Two coolant pumps lie on their sides in the left rear corner of a lathe's tank. I need the wall that keeps that corner dry. Volume is 40 a year.

Measure from the inner corner of the tank's left end and back wall, at floor level. The first pump's axis is 87 mm in front of the back wall, the second's 262 mm, both 75 mm above the floor. With plugs and feet the pumps take up the space from 15 to 357 mm in front of the back wall. They reach from 16 to 361 mm from the left end, where their G3/4 suction unions point away from that end into the coolant. The unions screw into 16 mm long sockets on the wall's dry side.

Coolant stands up to 190 mm deep and the tank's rim is at 220 mm. The bend between floor and left end has an inside radius of 3 mm. The wall must be tight.

Tank floor, left end and back wall already close three sides of the space, so an angle-shaped wall is enough. It is laser-cut from 3 mm S235 and folded once, so its corner has no seam to leak. It is then welded in and powder-coated with the tank.

The legs are 372 and 380 mm long. That leaves 12 mm beside the outer pump's plug and puts the wall right behind the 16 mm sockets. The wall is 220 mm high, up to the rim, so it stands 30 mm above the coolant.

At the foot the coolant presses with 1,000 × 9.81 × 0.19 = 1.9 kPa. Taken as a strip across 372 mm, the sheet sees about 22 MPa.

Two 28 mm holes, 75 mm up, let the pumps draw through their sockets. The lower corner at the tank's left end is cut off by 6 mm to clear the floor's bend; the weld fills the gap.

CAD program (FreeCAD, mm):

```python
"""Pump bay, in the lathe's coordinates: the tank's inner corner, from which the brief measures, is at (-1680, -43, 160).
x runs away from the left end, y toward the back wall and z up."""

import FreeCAD as App
import Part
from FreeCAD import Vector
from math import sqrt

PLATE = 3
TANK_X = (-1683, 2087)
TANK_Y = (-680, -40)
TANK_Z = (157, 380)
PUMP_BAY, PUMPS_Y, PUMP_AXIS = (-1300, -415), (-305, -130), 75  # the wall's outer corner in x and y, the pumps' axes in y, and their height above the floor

(x, y), floor = PUMP_BAY, TANK_Z[0] + PLATE
end_x, end_y = TANK_X[0] + PLATE, TANK_Y[1] - PLATE

# Sheet folded with an inside radius of one thickness
inside, outside = PLATE, 2 * PLATE
bend = Vector(x - outside, y + outside, floor)
diagonal = Vector(1, -1, 0) / sqrt(2)

outer_start = bend + Vector(outside, 0, 0)
outer_end = bend + Vector(0, -outside, 0)
inner_start = bend + Vector(inside, 0, 0)
inner_end = bend + Vector(0, -inside, 0)
corners = [
    Vector(x, end_y, floor),
    Vector(end_x, y, floor),
    Vector(end_x, y + PLATE, floor),
    Vector(x - PLATE, end_y, floor),
]

section = Part.Wire([
    Part.LineSegment(corners[0], outer_start).toShape(),
    Part.Arc(outer_start, bend + diagonal * outside, outer_end).toShape(),
    Part.LineSegment(outer_end, corners[1]).toShape(),
    Part.LineSegment(corners[1], corners[2]).toShape(),
    Part.LineSegment(corners[2], inner_end).toShape(),
    Part.Arc(inner_end, bend + diagonal * inside, inner_start).toShape(),
    Part.LineSegment(inner_start, corners[3]).toShape(),
    Part.LineSegment(corners[3], corners[0]).toShape(),
])
wall = Part.Face(section).extrude(Vector(0, 0, TANK_Z[1] - floor))

for along in PUMPS_Y:
    wall = wall.cut(Part.makeCylinder(28 / 2, 10, Vector(x - 5, along, floor + PUMP_AXIS), Vector(1, 0, 0)))

notch = Part.makePolygon([
    Vector(TANK_X[0], y - 5, floor),
    Vector(TANK_X[0] + 3 * PLATE, y - 5, floor),
    Vector(TANK_X[0], y - 5, floor + 3 * PLATE),
    Vector(TANK_X[0], y - 5, floor),
])
wall = wall.cut(Part.Face(notch).extrude(Vector(0, 10, 0)))  # it clears the floor's bend, and the weld fills it

result = wall
Part.show(result)
```
